Holds the body of a shaft-mounted encoder against turning, while the body rides on the motor's shaft. Datum: two pads on the motor's rear shield, and the shaft's axis (z, rearward).

- Pads at z = 0, with M3 threads at x = ±35 mm.
- Encoder body: 48 mm across, front face at z = 10. M3 threads face outward at y = ±25.5 mm, z = 19.
- Through the middle passes the shaft, 20 mm across as far as z = 7, then the encoder's 15 mm hub from z = 10.
- The body must follow a few hundredths of run-out and about 0.25 mm of heat growth along z without loading the encoder's bearings.
- Length tolerances of shaft and frame must be taken up at assembly.
- The body must be adjustable by about 3° each way to set the commutation zero.
- Up to 112 °C, 2000 rpm, 5,000 a year.

The plate must be soft in three directions and stiff in one. A cross coupling does that: two legs stand on the pads and give along x, two arms hold the body and give along y, and the flat ring between them gives along z. Against turning, all four strips are loaded edgewise, in their stiff direction.

It is one piece of hard 301 stainless, 0.3 mm thick, blanked and then bent. I estimate 5 N/mm along the shaft, so 0.25 mm of growth loads the encoder with little more than 1 N. That is still to be tested.

The legs are 8 mm high, which puts the ring 1.7 mm clear of the encoder's face. Its 32 mm bore clears shaft and hub. Legs and arms are 14 mm wide, with inner bends of 1.2 mm to suit hard strip.

Slots in the feet allow 2 mm each way at 35 mm radius, or 3.3°. Slots in the arms allow 1 mm each way along the shaft, so the plate is screwed down unstrained.

The part in build123d (millimetres):

```python
"""Encoder spring plate. A cross coupling: the legs give along x, the arms along y and the ring along the axis, and all are stiff against turning.

The encoder follows the shaft with 80 N/mm across it and 5 N/mm along it, and is held with 170 N m a radian.

Here z = 0 is the ring's face towards the motor, 8 mm behind the pads; the feet stand on the pads at z = -8."""

import math
from build123d import *

CLEARANCE = {3: 3.4, 4: 4.5, 5: 5.5}
PAD_R = 35
PLATE_T, PLATE_D, PLATE_BORE, PLATE_BEND_R = 0.3, 48, 32, 1.2
LEG_W, LEG_R, LEG_H, FOOT_END, FOOT_TRIM = 14, 28, 8, 39.5, 4  # two legs stand on the shield; the slots in their feet trim the commutation zero
ARM_R, ARM_SCREW_AT, ARM_L, ARM_TRIM = 25.5, 11, 16.5, 2  # two arms hold the encoder; their slots take up the length tolerances of shaft and frame


def polar(radius, degrees):
    return radius * math.cos(math.radians(degrees)), radius * math.sin(math.radians(degrees))


def circle_of(radius, first, count=4):
    return [polar(radius, first + 360 * k / count) for k in range(count)]


PADS = circle_of(PAD_R, 0, 2)


def plate_ring(leg_end, arm_end):
    """The spring plate's ring, with its legs along x and its arms along y lying flat."""
    with BuildSketch() as flat:
        Circle(PLATE_D / 2)
        Rectangle(2 * leg_end, LEG_W)
        Rectangle(LEG_W, 2 * arm_end)
        fillet(flat.vertices().filter_by(lambda v: abs(Vector(v).length - PLATE_D / 2) < 0.01), 1)
        Circle(PLATE_BORE / 2, mode=Mode.SUBTRACT)
    return flat.sketch


def bent_strip(*line):
    """A leg or an arm, along a middle line of (x, z)."""
    with BuildPart() as strip:
        with BuildSketch(Plane.XZ):
            with BuildLine():
                FilletPolyline(*line, radius=PLATE_BEND_R + PLATE_T / 2)
            trace(line_width=PLATE_T)
        extrude(amount=LEG_W / 2, both=True)
    return strip.part


middle = PLATE_T / 2
with BuildPart() as leg:
    add(bent_strip((PLATE_D / 2 - 2, middle), (LEG_R + middle, middle), (LEG_R + middle, middle - LEG_H), (FOOT_END, middle - LEG_H)))
    fillet(leg.edges().filter_by(Axis.Z).group_by(Axis.X)[-1], 3)
    with BuildSketch(Plane.XY.offset(-LEG_H)):
        with Locations(PADS[0]):
            SlotCenterToCenter(FOOT_TRIM, CLEARANCE[3], rotation=90)
    extrude(amount=PLATE_T, mode=Mode.SUBTRACT)
with BuildPart() as arm:
    add(bent_strip((PLATE_D / 2 - 2, middle), (ARM_R + middle, middle), (ARM_R + middle, ARM_L)))
    fillet(arm.edges().filter_by(Axis.X).group_by(Axis.Z)[-1], 3)
    with BuildSketch(Plane.YZ.offset(ARM_R)):
        with Locations((0, ARM_SCREW_AT)):
            SlotCenterToCenter(ARM_TRIM, CLEARANCE[3], rotation=90)
    extrude(amount=PLATE_T, mode=Mode.SUBTRACT)
with BuildPart() as plate:
    extrude(plate_ring(LEG_R - PLATE_BEND_R, ARM_R - PLATE_BEND_R), amount=PLATE_T)
    for strip, first in ((leg, 0), (arm, 90)):
        with PolarLocations(0, 2, first):
            add(strip.part)

result = plate.part
```
